Job: back up a ball bearing against the shoulder of a stepped bore, so that gear thrust can't push it out.

The bore is 23.99 mm in diameter. Measured from its mouth, the 628 bearing (8 x 24 x 8 mm) fills 18 to 26 mm deep. A reducer is then bolted over the mouth, and its spigot reaches 3 mm into the bore. The spigot is a ring with a 14 mm hole. The reducer's flange must always seat fully on the housing, because it sets the alignment. Together, the lengths in this stack can stray by 0.10 mm.

A 12 mm shaft runs through the middle at up to 5,000 rpm. Only the bearing's outer ring may be touched. The thrust of bevel gears and reducer is at most 50 N, toward the mouth. Grease all round, no water. Quantity: 200 a year.

The thrust has to go from the bearing's outer ring to the reducer's spigot, 15 mm away. A plain tube does that. It is turned and bored from 6061-T6 bar and faced to length, with no finish, as it lives in grease.

Length is the size that matters. At 14.85 mm the tube ends 0.15 mm short of the spigot. With the stack 0.10 mm off the wrong way, 0.05 mm still remains, so the reducer's flange always seats. The bearing can shift by 0.25 mm at most.

The outside is 23.8 mm, which slides into the bore by hand. The 20 mm hole keeps the tube on the outer ring and leaves 4 mm round the spinning shaft. The wall is 1.9 mm. Its section of 131 mm² carries 50 N at 0.4 MPa, so aluminium is ample.

CAD program (build123d, mm):

```python
"""Bearing spacer. Takes the mitre gears' thrust from the nose bearing to the J6 reducer.

z = 0 is the end at the bearing, 18 mm deep in the bore; z runs toward the bore's mouth.
"""

from typing import NamedTuple
from build123d import *

ADD = Mode.ADD


class Reducer(NamedTuple):
    body: float
    flange: float
    step: float  # where the flange ends or begins
    length: float
    spline: float
    fixed: tuple  # circle, count, screw
    output: tuple
    hub: tuple  # input: diameter, bore, how far it stands out, screw circle
    grams: tuple  # circular spline, flexspline, wave generator
    mouth: float = 1  # where the gear begins behind the seat


J6_UNIT = Reducer(62, 62, 8, 18, 44, (54, 4, 3), (32, 8, 3), (12, 0, 18, 0), (175, 100, 95))
BEARINGS = {"6810": (50, 65, 7, 55), "6805": (25, 37, 7, 28.8), "6901": (12, 24, 6, 15.8), "6800": (10, 19, 5, 12.9),
            "688": (8, 16, 5, 10.6), "628": (8, 24, 8, 13.1)}  # bore, outside, width, inner ring


def outline(points, radius=0):
    with BuildSketch() as sketch:
        with BuildLine():
            Polyline(*points, close=True)
        make_face()
        if radius:
            fillet(sketch.vertices(), radius)
    face = sketch.face()
    return face if face.normal_at().Z > 0 else -face


def turned(profile, mode=ADD):
    """Revolves (radius, z) points about z."""
    revolve(Plane.XZ * outline(profile), Axis.Z, mode=mode)


def tube_profile(bore, outside, z0, z1):
    return [(bore / 2, z0), (outside / 2, z0), (outside / 2, z1), (bore / 2, z1)]


SPACER_PLAY = 0.15  # to the reducer's spigot, so that its flange always seats
SPACER_PROFILE = tube_profile(20, BEARINGS["628"][1] - 0.2, 0, J6_UNIT.hub[2] - 3 - SPACER_PLAY)

with BuildPart() as spacer:
    turned(SPACER_PROFILE)

result = spacer.part
```
